- Purpose: hold the rubber-like buffer that ends the downward travel of a robot leg's slide.
- Datum: the outer face of an upright 12 mm steel plate, and the buffer's axis, 15 mm from it.
- The buffer is 25 mm across, stands upright on the part and has an M8 stud 10 mm long.
- If the drive runs into the stop at full force, it presses down with 30 kN.
- Moving parts pass close by: a ball nut 50 mm across, whose axis is 36 mm to one side of the buffer's and 33 mm from the plate; a rail carriage 14 mm to the other side; and the slide itself 40 mm from the plate.
- The place is open to spray and grit.
- 400 a year.

Thirty kilonewtons, 15 mm out from a plate, call for a short solid bracket. A piece sawn from S355 flat bar, tapped and welded to the plate, needs one cut, one thread and the two weld bevels named below.

The nut and the carriage limit its width, so it is 20 mm: about 2 mm clear of the nut and 4 mm of the carriage. It reaches 26 mm from the plate, under nearly the whole buffer and 14 mm short of the slide.

Height gives the strength. At the root, 30 kN × 15 mm = 450 N m acts on a section 20 by 25 mm, whose modulus is 2,083 mm³. That is 216 MPa, against a yield of 345 MPa at this thickness.

Fillet welds couldn't match this. The buffer comes within 2.5 mm of the plate, so no useful fillet fits along the top edge, where the pull is greatest. Fillets with a throat of 5 mm on the other three edges would see about 300 MPa from bending, against some 240 MPa that they may carry in S355, and the carriage leaves little room for thicker ones. So both upright edges at the plate have a bevel of 9 mm at 45°, which leaves a nose of 2 mm between them. They are welded right through, so that the full section holds, and the weld is ground flush on top for the buffer.

The M8 thread goes right through, so water drains and a tap runs out freely. The buffer unscrews when it is worn.

CAD program (build123d, mm):

```python
"""Stop block."""

from collections import namedtuple
from build123d import *

UP = (0, 0, 1)
ON_BASE = (Align.CENTER, Align.CENTER, Align.MIN)
PITCH = {3: 0.5, 4: 0.7, 5: 0.8, 6: 1, 8: 1.25, 10: 1.5, 12: 1.75, 14: 2, 16: 2}  # ISO 261, coarse
Holes = namedtuple("Holes", "kind d spots way depth blind pitch", defaults=[None])


def tapped(d, spots, depth, way=UP, blind=False, pitch=None):
    return Holes("tap", d, spots, way, depth, blind, pitch or PITCH[d])


BUFFER_OUT = 15
STOP_BLOCK = (20, 26, 25)
WELD_BEVEL = 9  # on both upright edges at the plate, for a weld right through; leaves a nose of 2
STOP_BLOCK_HOLES = [tapped(8, [(0, BUFFER_OUT, 0)], STOP_BLOCK[2])]


def pilot(holes):
    """Diameter and depth of the drill that goes before a tap or reamer."""
    if holes.kind == "tap":
        return round(holes.d - holes.pitch, 1), holes.depth + 3 * holes.pitch
    return holes.d - 0.2, holes.depth + 2


def drill(patterns):
    """Cuts hole patterns into the part that is being built."""
    for holes in patterns:
        with Locations(*[Plane(spot, z_dir=holes.way).location for spot in holes.spots]):
            Cylinder(holes.d / 2, holes.depth, align=ON_BASE, mode=Mode.SUBTRACT)
            if holes.blind:
                d, depth = pilot(holes)
                Cylinder(d / 2, depth, align=ON_BASE, mode=Mode.SUBTRACT)


with BuildPart() as block:
    Box(*STOP_BLOCK, align=(Align.CENTER, Align.MIN, Align.MIN))
    chamfer(block.edges().filter_by(Axis.Z).group_by(Axis.Y)[0], WELD_BEVEL)
    drill(STOP_BLOCK_HOLES)

result = block.part
```
